This is the inboard half of the case of a small gearmotor, clamped with its cover between two plates 19 mm apart. From the seam and the output shaft, with x toward the motor, it carries a 7 mm journal at x = 0 under up to 46 N, and a fixed 1.5 mm gear pin at x = 11.25 that reaches 10 mm deep; gears 15.8 and 13.2 mm across turn on these axes down to 8.15 mm. The plate has a 4.4 mm hole over the pin and a 6.5 mm square window centred on x = 31, y = 0, and M3 bolts pass at x = 20.5, y = ±8.75. The cover brings 1.5 mm pegs at (-8.9, ±8.9) and 1.7 mm tapping screws at (22.1, ±4.8); the motor, 20 mm across and 15 over its flats, starts at x = 25, with a 6 mm boss on its front that reaches to x = 23.4, and a strap with 5.2 mm wide windows pulls toward the motor's rear at x = 29.5, 8.7 mm from the seam. The need is 8,000 a year.

Bearing, pin seat, cradle and hook in one piece call for a moulding, and 8,000 a year pay for the tool. ABS is tough and takes tapping screws.

The half is 9.5 mm deep, so two fill the gap between the plates. Walls are 1.2 mm and the floor 1.3 mm, with 1 degree of draft. The journal runs in a 7.2 mm bore through the floor: 46 / (7 x 1.3) = 5 MPa, fair for an occasional load.

The floor alone is too thin to hold the gear pin. A 4 mm pip outside it lengthens the pin's seat to 1.8 mm, closes it, and locates the case in the plate.

Bosses for bolts, screws and pegs fill the corners that the gears leave free. The motor lies in a flat-sided cradle 11.5 mm long. The strap's hook has a steep face for the pull and a ramp toward the motor, so that the strap slides on.

The model, in FreeCAD:

```python
"""Gear case base."""

import FreeCAD as App
import Part
from FreeCAD import Vector
from math import acos, cos, pi, radians, sin, sqrt, tan

BOTH = (-1, 1)
DRAFT, PIN_DRAFT = 1, 0.6
FRAME_GAP = 19
CASE_NOSE, CASE_END, CASE_W, CASE_R = 11.3, 25, 22.6, 3.5
CASE_H, CASE_WALL, CASE_FLOOR, CASE_FILLET = FRAME_GAP / 2, 1.2, 1.3, 0.6
ROOM_H = CASE_H - CASE_FLOOR
CRADLE_END, CRADLE_H = 36.5, 8.7
BOLT_X, BOLT_PITCH, BOLT_HOLE_D = 20.5, 17.5, 3.3
CASE_SCREWS = [(22.1, -4.8), (22.1, 4.8)]
PEG_CORNER, BOLT_BOSS_D, SCREW_BOSS_D, BOSS_R = 4.4, 5.2, 4.8, 1.7
PEGS, PEG_D = [(-8.9, -8.9), (-8.9, 8.9)], 1.5
TAB_L, TAB_W, TAB_H, TAB_HOLE_D = 5, 5, 1.3, 2.4
PIP_D, PIP_H = 4, 1.8
LUG_X, LUG_L, LUG_W, LUG_H = 31, 3, 4.8, 1.3
MOTOR_D = 20
MOTOR_FLATS = 15
MOTOR_CAN_L = 20
MOTOR_BOSS_D = 6
MODULE = 0.5
RUN = 0.2
SMALL_TEETH, LARGE_TEETH = 15, 30
PIN_X = MODULE * (SMALL_TEETH + LARGE_TEETH) / 2
GEAR_PIN_D = 1.5
GEAR_PIN_L = 20
JOURNAL_D = 7


def polar(r, angle):
    return r * cos(angle), r * sin(angle)


def rounded_wire(corners, inset=0, z=0):
    """A closed outline through counter-clockwise corners (x, y, radius), moved inward by inset."""
    up = Vector(0, 0, 1)
    points = [Vector(x, y, z) for x, y, r in corners]
    bends = []
    for i, (x, y, r) in enumerate(corners):
        a = (points[i] - points[i - 1]).normalize()
        b = (points[(i + 1) % len(points)] - points[i]).normalize()
        at = points[i] + (up.cross(a) + up.cross(b)) * (inset / (1 + a.dot(b)))
        if r:
            # outer corners get tighter, inner corners wider
            r += -inset if a.cross(b).z > 0 else inset
            half_turn = a.getAngle(b) / 2
            reach = r * tan(half_turn)
            middle = at + (b - a).normalize() * (r / cos(half_turn) - r)
            bends.append((at - a * reach, middle, at + b * reach))
        else:
            bends.append((at,))
    edges = []
    for i, bend in enumerate(bends):
        edges.append(Part.LineSegment(bends[i - 1][-1], bend[0]).toShape())
        if len(bend) == 3:
            edges.append(Part.Arc(*bend).toShape())
    return Part.Wire(edges)


def drafted(corners, height):
    """A block on z = 0 that narrows upward by DRAFT."""
    top = rounded_wire(corners, height * tan(radians(DRAFT)), height)
    return Part.makeLoft([rounded_wire(corners), top], True, True)


def prism(points, width):
    """An XZ profile, extruded to width about y = 0."""
    outline = [Vector(x, -width / 2, z) for x, z in points]
    return Part.Face(Part.makePolygon(outline + outline[:1])).extrude(Vector(0, width, 0))


def post(d, low, high, at=(0, 0), draft=0):
    """A round from low to high, d across at low; a positive draft narrows it upward."""
    base = Vector(*at, low)
    if draft:
        return Part.makeCone(d / 2, d / 2 - (high - low) * tan(radians(draft)), high - low, base)
    return Part.makeCylinder(d / 2, high - low, base)


def cradle_section(r, height, x):
    """The upper half of a flat-sided round, square to the x axis at x, with draft on its flanks."""
    y, lean = sqrt(r * r - height * height), 0.15
    middle = polar(r, (pi / 2 - acos(height / r)) / 2)
    flanks = [Part.Arc(Vector(x, k * r, 0), Vector(x, k * (middle[0] - lean), middle[1]), Vector(x, k * y, height)).toShape() for k in BOTH]
    top = Part.LineSegment(Vector(x, -y, height), Vector(x, y, height)).toShape()
    bottom = Part.LineSegment(Vector(x, r, 0), Vector(x, -r, 0)).toShape()
    return Part.Face(Part.Wire([flanks[0], top, flanks[1], bottom]))


def case_room():
    """The room for the gears; the bosses of pegs, bolts and screws fill its corners."""
    nose, end, side = CASE_WALL - CASE_NOSE, CASE_END - CASE_WALL, CASE_W / 2 - CASE_WALL
    bolt, screw = BOLT_X - BOLT_BOSS_D / 2, CASE_SCREWS[1][1] - SCREW_BOSS_D / 2
    nook_r = CASE_FILLET + 0.3
    half = [
        (nose, side - PEG_CORNER, nook_r),
        (nose + PEG_CORNER, side, nook_r),
        (bolt, side, nook_r),
        (bolt, BOLT_PITCH / 2 - 1.8, BOSS_R),
        (CASE_SCREWS[1][0] - 1.3, screw, BOSS_R),
        (end, screw, nook_r),
    ]
    room = drafted([(x, -y, r) for x, y, r in half] + half[::-1], ROOM_H)
    return room.makeFillet(CASE_FILLET, [e for e in room.Edges if e.CenterOfMass.z > ROOM_H - 0.01])


def motor_cradle():
    """The room for the flat-sided motor can, with draft on its end wall."""
    flat, lean = (MOTOR_FLATS + 0.1) / 2, tan(radians(PIN_DRAFT))
    can = Part.makeCylinder((MOTOR_D + 0.15) / 2, MOTOR_CAN_L, Vector(CASE_END - 1, 0, 0), Vector(1, 0, 0))
    start = [CASE_END + lean * (z - MOTOR_FLATS / 2) for z in (-flat, flat)]
    far = CASE_END + MOTOR_CAN_L
    return can.common(prism([(start[0], -flat), (far, -flat), (far, flat), (start[1], flat)], MOTOR_D + 2))


def case_half():
    """What both halves of the gear case share; z = 0 is their seam."""
    bolts = [(BOLT_X, k * BOLT_PITCH / 2) for k in BOTH]
    side = CASE_W / 2
    case = drafted([(-CASE_NOSE, -side, CASE_R), (CASE_END, -side, 0), (CASE_END, side, 0), (-CASE_NOSE, side, CASE_R)], CASE_H)
    cradle = cradle_section(CASE_W / 2 - 0.05, CRADLE_H, CASE_END - 1).extrude(Vector(CRADLE_END - CASE_END + 1, 0, 0))

    tab_start, tab_end = -CASE_NOSE - TAB_L, -CASE_NOSE + 1
    tab = Part.Face(rounded_wire([
        (tab_start, -TAB_W / 2, 0.8),
        (tab_end, -TAB_W / 2, 0.8),
        (tab_end, TAB_W / 2, 0.8),
        (tab_start, TAB_W / 2, 0.8),
    ])).extrude(Vector(0, 0, TAB_H))
    pip = post(PIP_D, CASE_H, CASE_H + PIP_H, (PIN_X, 0), 3)
    # the strap's hook, with a ramp toward the motor
    lug = prism([(LUG_X - LUG_L / 2, CRADLE_H), (LUG_X + LUG_L / 2, CRADLE_H), (LUG_X - 0.3, CRADLE_H + LUG_H), (LUG_X - LUG_L / 2, CRADLE_H + LUG_H)], LUG_W)

    half = case
    for piece in (cradle, tab, pip, lug):
        half = half.fuse(piece)
    half = half.removeSplitter()

    lean = tan(radians(DRAFT))
    cradle_trim = prism([(CRADLE_END + lean, -1), (CRADLE_END + 5, -1), (CRADLE_END + 5, CASE_H), (CRADLE_END - CASE_H * lean, CASE_H)], 2 * CASE_W)
    cuts = [
        post(TAB_HOLE_D, 0, TAB_H, (-CASE_NOSE - TAB_L / 2, 0)),
        case_room(),
        motor_cradle(),
        cradle_trim,
        Part.makeCylinder(MOTOR_BOSS_D / 2 + 0.05, 2.4, Vector(CASE_END + 0.2, 0, 0), Vector(-1, 0, 0)),
        post(JOURNAL_D + RUN, 0, CASE_H),
        post(GEAR_PIN_D + 0.05, 0, GEAR_PIN_L / 2 + 0.2, (PIN_X, 0)),
    ]
    cuts += [post(BOLT_HOLE_D, 0, CASE_H, at, PIN_DRAFT) for at in bolts]
    for tool in cuts:
        half = half.cut(tool)
    return half.removeSplitter()


base = case_half()
for at in CASE_SCREWS:
    base = base.cut(post(1.35, 0, 7.5, at, PIN_DRAFT))
for at in PEGS:
    base = base.cut(post(PEG_D + 0.1, 0, 3, at))

result = base.removeSplitter()
Part.show(result)
```
